- Moving half of a wire clamp in a rail-mounted energy meter: a screw draws it forward, squeezing the wire against the back of a fixed copper tongue.
- Datum: screw axis and the tongue's rear face.
- Tongue: 5.6 mm wide, 2 thick, tip 4 outboard.
- Screw: M4 × 0.7, tip on the tongue's front, threaded from 4.5 to 13.4 ahead; head from 14.5.
- Plastic pocket: 10.5 wide, 9.9 along the wire, centred 0.75 inboard. It stops rotation; a rib 8.5 behind stops the opened clamp.
- A steel guard, 8 wide and 0.8 thick, is spot-welded to the clamp's back and travels with it, from 2 inboard to 4 outboard.
- Wire: 1.5 to 10 mm², core about 4 mm at most, 90 N pull. Gap: 6 mm or more open, under 1 shut.
- Tightening: 1.2 N m gives 2.1 kN; 2 N m, 3.5 kN, is possible.
- Dry indoor cupboard, 230 V.
- 800,000 a year; metal cost matters.

The clamping force has to run in a closed metal loop, because plastic would creep under 2.1 kN. A ring folded from 2 mm DC01 strip does this with little metal and no machining beyond the tapped hole.

The wire loads the floor at mid-span. The sides are no thicker than the floor, so its ends turn and the moment is about F L / 5: 2100 N × 8.2 mm / 5 / 6.3 mm³ = 550 MPa. Soft DC01 yields far below that, so the cage is carbonitrided after folding, tapping and welding on the guard, then zinc plated.

One 2 mm roof holds only 2 / 0.7 = 2.9 turns of thread. The strip's ends therefore overlap, giving 4 mm of thread. A 3 mm tab on the inner roof sits in an eye in the side wall, so the ring cannot simply unfold; 2 N m is still to be tested.

Inside, 6.2 mm of width clears the tongue by 0.3 a side. The 9 mm height takes the tongue, a 6.5 mm wire gap and 0.5 to spare. The hole is 0.75 mm off centre to suit the pocket.

The model, in CadQuery:

```python
"""Terminal cage. z = 0 is the back of its floor; z runs forward, y outboard, and the screw's axis is at y = CAGE_IN."""

from math import radians, tan
import cadquery as cq

PLAY, FIT = 0.2, 0.15  # a side, where pieces slide and where they are only located
CAGE_T, CAGE_R, CAGE_W, CAGE_L, CAGE_LAP, CAGE_SLIT = 2, 1, 10.2, 9.5, 0.5, 0.25
LOCK_W, LOCK_L, LOCK_FLARE = 3, 1.75, 33  # a tab closes the cage's ring, for 2 N m at the screw
CAGE_IN = 0.75  # from the screw's axis, out of a finger's reach
CAGE_ROOM = 9
CAGE_H = CAGE_ROOM + 3 * CAGE_T + CAGE_LAP
SCREW_D = 4


def cage_path():
    """Corners of the strip's middle line: inner roof, side, floor, side, outer roof."""
    x, floor, roof = (CAGE_W - CAGE_T) / 2, CAGE_T / 2, CAGE_H - CAGE_T / 2
    inner = roof - CAGE_T - CAGE_LAP
    return [(-x + CAGE_T / 2 + CAGE_SLIT, inner), (x, inner), (x, floor), (-x, floor), (-x, roof), (x, roof)]


path = cq.Wire.makePolygon([cq.Vector(px, 0, pz) for px, pz in cage_path()]).fillet(CAGE_R + CAGE_T / 2)
x, z = cage_path()[0]
cage = cq.Workplane("YZ", origin=(x, 0, z)).rect(CAGE_L, CAGE_T).sweep(path)

# the inner roof's tab lies in an eye of the long side, which reaches into the bend
out, sill = -2 * CAGE_T, CAGE_R - CAGE_LAP - CAGE_T - PLAY
eye = (
    cq.Workplane("XZ", origin=(CAGE_T + CAGE_R - CAGE_W / 2, 0, CAGE_H - CAGE_T - CAGE_R))
    .polyline([(0, 0), (out, -out * tan(radians(LOCK_FLARE))), (out, sill), (0, sill)])
    .close()
    .extrude(LOCK_W / 2 + FIT, both=True)
)
tab = (
    cq.Workplane("XY", origin=(x, 0, z))
    .box(2 * LOCK_L, LOCK_W, CAGE_T)
    .box(LOCK_L, CAGE_L, CAGE_T, centered=(False, True, True))
)
cage = cage.cut(eye).union(tab)

cage = (
    cage.copyWorkplane(cq.Workplane("XY", origin=(0, CAGE_IN, CAGE_H)))
    .hole(SCREW_D, CAGE_H / 2)  # M4 through both roofs
)

result = cage
```
